Robot cables pass through the middle of a greased hollow reducer, and a tube must keep the two apart; the bundle needs a clear bore of at least 40 mm. From the reducer's output face, the tube is held in a 50 mm bore through a 15 mm thick output plate, which has a recess 57 across and 3 deep in its face, then runs through a spinning shaft with a 54 mm bore, a 50 mm lip seal at 104 to 111, and a 52 mm hole that ends flush with a face at 120. The seal turns round it at 180°/s, the only loads are cable friction and grease, and 400 tubes are needed a year. A robot link with a 50 mm hole is bolted flat against the output face.

One outside diameter has to be a press fit at one end and a seal track at the other. If both were the same size, the press bore would scratch the track on the way in. Inside the output plate the tube is therefore 50.06 mm, tight in the bore, and beyond it the tube is ground to 49.96 mm, which slips through.

A collar 56 mm across and 2.9 mm thick sits in the recess and sets the depth. A 3 mm collar would fill the recess exactly, and if it came out 0.1 mm too thick it would hold the link off the output face. This one stays 0.1 mm under that face. The tube ends at 119 mm, 1 mm inside the last face. Its wall is 2.5 mm, so the cables get 45 mm, and the spinning shaft clears it by 2 mm all round.

C45 hollow bar saves boring out solid steel, and it grinds to the finish that a lip seal needs. The rubbing speed is only 0.08 m/s. Both ends of the bore are chamfered, 1.5 and 0.4 mm, for the cables' sake.

The tube's far end enters the seal against its lip, and too blunt an end can turn the lip over or cut it. A 50 mm shaft needs a lead-in down to about 46.5 mm, and a plain 0.8 mm chamfer would narrow the end only to 48.4 mm. The tube therefore tapers to 46.5 mm over its last 5 mm. The bore's chamfer at that end is the smaller one, which leaves 0.35 mm of wall between the two.

The part in build123d (millimetres):

```python
"""Main tube."""

import math
from typing import NamedTuple
from build123d import *

PITCH = {3: 0.5, 4: 0.7, 5: 0.8, 6: 1, 8: 1.25, 10: 1.5, 12: 1.75, 16: 2, 24: 3}
CLEARANCE = {3: 3.4, 4: 4.5, 5: 5.5, 6: 6.6, 8: 9, 10: 11, 12: 13.5, 16: 18}
COUNTERBORE = {3: 6.5, 4: 8, 5: 10, 6: 11, 8: 15, 10: 18, 12: 20, 16: 32}
CAP_HEAD = {3: 5.5, 4: 7, 5: 8.5, 6: 10, 8: 13, 10: 16, 12: 18, 16: 24}  # ISO 4762
PLAY = 0.02  # a side, off every spigot and sliding shaft
WIDE_PLAY = 0.07  # off the large pilots and registers, and beside the stop blocks
TIGHT = 0.0012  # of its diameter, on a pressed tube
SLEEVE_STRETCH = 1.03
FACE_RING_DEPTH = 1.15
DRILL_POINT = 140
WAYS = {"+X": (1, 0, 0), "-X": (-1, 0, 0), "+Y": (0, 1, 0), "-Y": (0, -1, 0), "+Z": (0, 0, 1), "-Z": (0, 0, -1)}


def polar(r, angle):
    return r * math.cos(math.radians(angle)), r * math.sin(math.radians(angle))


def ring(pcd, count, first=0, x=0, y=0):
    return [(x + u, y + v) for u, v in (polar(pcd / 2, first + k * 360 / count) for k in range(count))]


def on(way, level, points=((0, 0),)):
    """Places on the face that looks that way, z out of the metal; points are given on the two other axes."""
    k = "XYZ".index(way[1])
    return [Plane((*p[:k], level, *p[k:]), (0, 1, 0) if k == 0 else (1, 0, 0), WAYS[way]).location for p in points]


class Holes(NamedTuple):
    places: list
    d: float
    depth: float  # of the full diameter
    drill: float
    drilled: float  # depth of the drill
    kind: str = "plain"
    pitch: float = 0
    sink: tuple = (0, 0)  # counterbore: diameter, depth
    through: bool = True
    point: float = DRILL_POINT

    @property
    def seats(self):
        return [p * Pos(0, 0, -self.sink[1]) for p in self.places]


def clear(places, m, depth, sunk=0):
    return Holes(places, CLEARANCE[m], depth, CLEARANCE[m], depth, sink=(COUNTERBORE[m], sunk))


def tapped(places, m, depth, through=False, pitch=None, drilled=None):
    pitch = pitch or PITCH[m]
    return Holes(places, m, depth, round(m - pitch, 1), drilled or depth + (0 if through else 2 * pitch), "tapped", pitch, through=through)


def reamed(places, d, depth, through=False):
    return Holes(places, d, depth, d - (0.2 if d < 13 else 0.5), depth + (0 if through else 1), "reamed", through=through)


class Servo(NamedTuple):
    watts: int
    grams: int
    frame: float
    pilot: float
    pcd: float
    m: int
    flange: float
    stator: float
    brake: tuple  # diameter, length
    encoder: tuple
    shaft: tuple
    end_screw: int  # 0: a flat in place of key and end screw

    @property
    def holes(self):
        return clear(on("+Z", self.flange, ring(self.pcd, 4, 45)), self.m, self.flange)

    @property
    def seat(self):
        """The recess of its O-ring, and its pilot's bore."""
        return [(self.pilot + 3.6, FACE_RING_DEPTH), (self.pilot, SERVO_PILOT + 1)]

    @property
    def end_hole(self):
        return tapped(on("-Z", -self.shaft[1]), self.end_screw, 16)

    @property
    def power_socket(self):
        return 0, self.frame / 2 + 2, self.stator + self.brake[1] / 2

    @property
    def encoder_socket(self):
        return 0, self.encoder[0] / 2 + 6, self.stator + self.brake[1] + self.encoder[1] / 2


SERVO_2500 = Servo(2500, 8200, 100, 95, 115, 6, 10, 125, (88, 48), (60, 32), (19, 37), 6)
SERVO_1500 = SERVO_2500._replace(watts=1500, grams=5600, stator=85)
SERVO_PILOT = 3
SERVO_SHOULDER = 6


class Stop(NamedTuple):
    """A steel block, keyed into a drive housing, that meets a sleeved pin on the next link square on. A hard overrun bends the pin, which is then renewed."""
    pin: tuple  # diameter, length in its socket, free length
    puller: int  # thread in the pin's end
    pad: tuple  # diameter, length
    block: tuple  # along the axis, width, height
    lever: float  # from the link's face to the block
    sunk: float
    m: int
    screws: tuple  # from the block's near end

    @property
    def holes(self):
        return clear(on("+Z", self.block[2], [(x, 0) for x in self.screws]), self.m, self.block[2])._replace(sink=(CAP_HEAD[self.m] + 1, self.m + 0.5))

    @property
    def pocket(self):
        """Its size and its middle."""
        return (self.block[0] + 12, self.block[1] + 2 * WIDE_PLAY, 6), (self.block[0] / 2, 0)

    @property
    def pin_profile(self):
        d, held, free = self.pin
        return [(0, 1 - held), (d / 2 + PLAY, 1 - held, 1), (d / 2 + PLAY, free, 1), (0, free)]

    @property
    def pad_bore(self):
        """Free; the sleeve is stretched over the pin."""
        return round(self.pin[0] / SLEEVE_STRETCH, 1)

    @property
    def puller_hole(self):
        return tapped(on("+Z", self.pin[2]), self.puller, 1.5 * self.puller)

    def socket(self, places):
        return reamed(places, *self.pin[:2])


MAIN_STOP = Stop(pin=(25, 56, 76), puller=10, pad=(34, 36), block=(42, 22, 35), lever=42, sunk=8, m=10, screws=(11, 31))


class Drive(NamedTuple):
    """A hollow reducer with its spur stage and housing; z runs from the output face to the motor, which stands off along x."""
    servo: Servo
    length: float
    carrier: float
    carrier_floor: float
    case: float
    flange: tuple  # diameter, from, to
    case_bolts: tuple  # circle, thread, angles
    output_bolts: tuple  # circle, thread, count
    tube: float
    seal: tuple  # outside, width
    shaft: float
    gear_bore: float
    gear_bolts: tuple  # circle, thread
    gear_z: float
    gear_width: float
    module: float
    teeth: tuple
    floor: float
    seat: float
    outer: float
    register: float
    mount_bolts: tuple  # circle, thread, angles, counterbore's diameter and depth
    stop: Stop = None
    stop_angles: tuple = ()
    port_angle: float = 0  # grease goes in from the link through a port on the output's bolt circle, and out by the housing's plug

    @property
    def offset(self):
        return self.module * sum(self.teeth) / 2

    @property
    def pinion_length(self):
        return self.seat - SERVO_SHOULDER - self.gear_z + 1

    @property
    def tube_seat(self):
        """Diameter and end of the cable tube's press seat."""
        return round(self.tube * (1 + TIGHT), 2), self.carrier_floor

    @property
    def o_ring_z(self):
        return (self.flange[2] + self.length) / 2

    @property
    def mount_points(self):
        return [polar(self.mount_bolts[0] / 2, a) for a in self.mount_bolts[2]]

    @property
    def case_points(self):
        return [polar(self.case_bolts[0] / 2, a) for a in self.case_bolts[2]]

    @property
    def port(self):
        return polar(self.output_bolts[0] / 2, self.port_angle)

    @property
    def output_points(self):
        return ring(self.output_bolts[0], self.output_bolts[2], 180 / self.output_bolts[2])


MAIN_DRIVE = Drive(servo=SERVO_1500, length=72, carrier=176, carrier_floor=15, case=210, flange=(250, 42, 64), case_bolts=(230, 10, range(15, 360, 30)), output_bolts=(140, 12, 8),
                   tube=50, seal=(62, 7), shaft=80, gear_bore=58, gear_bolts=(69, 5), gear_z=83, gear_width=14, module=1.5, teeth=(27, 81),
                   floor=104, seat=120, outer=310, register=300, mount_bolts=(280, 10, range(40, 360, 40), (18, 18)), stop=MAIN_STOP, stop_angles=(180,), port_angle=45)
TUBE_COLLAR, TUBE_WALL = 3, 2.5
TUBE_SUNK = 0.1  # the collar stays so far under the output face, to leave the link its seat
TUBE_LEAD = (1.75, 5)  # off the radius, and length: the far end enters its seal against the lip


def tube_profile(d):
    """Its seal track is the smaller, so that it passes the reducer's bore unscratched."""
    r, bore, top, (seat, end) = d.tube / 2, d.tube / 2 - TUBE_WALL, d.seat - 1, d.tube_seat
    return [(r + TUBE_COLLAR, TUBE_SUNK, 0.3), (r + TUBE_COLLAR, TUBE_COLLAR), (seat / 2, TUBE_COLLAR), (seat / 2, end), (r - PLAY, end),
            (r - PLAY, top - TUBE_LEAD[1]), (r - TUBE_LEAD[0], top), (bore, top, 0.4), (bore, TUBE_SUNK, 1.5)]


def broken(profile):
    """A profile's corners, with the chamfers that a third number above 0 asks for."""
    points = []
    for before, (r, z, *size), after in zip(profile[-1:] + profile[:-1], profile, profile[1:] + profile[:1]):
        if size and size[0] > 0:
            points += [(r + (p[0] - r) * size[0] / math.dist(p[:2], (r, z)), z + (p[1] - z) * size[0] / math.dist(p[:2], (r, z))) for p in (before, after)]
        else:
            points.append((r, z))
    return points


def outline(profile, plane=Plane.XY):
    """A sketch through corners (u, v); a third number is a chamfer there or, below 0, a radius."""
    with BuildSketch(plane, mode=Mode.PRIVATE) as sketch:
        with BuildLine():
            Polyline(*broken(profile), close=True)
        make_face()
        for u, v, *size in profile:
            if size and size[0] < 0:
                fillet(sketch.vertices().sort_by_distance((u, v, 0))[0], -size[0])
    return sketch.sketch


def turned(profile, plane=Plane.XY, mode=Mode.ADD):
    """Revolves a profile (r, z) about the plane's z."""
    revolve(outline(profile, Plane(plane.origin, plane.x_dir, -plane.y_dir)), Axis(plane.origin, plane.z_dir), mode=mode)


d = MAIN_DRIVE

with BuildPart() as part:
    turned(tube_profile(d))

result = part.part
```
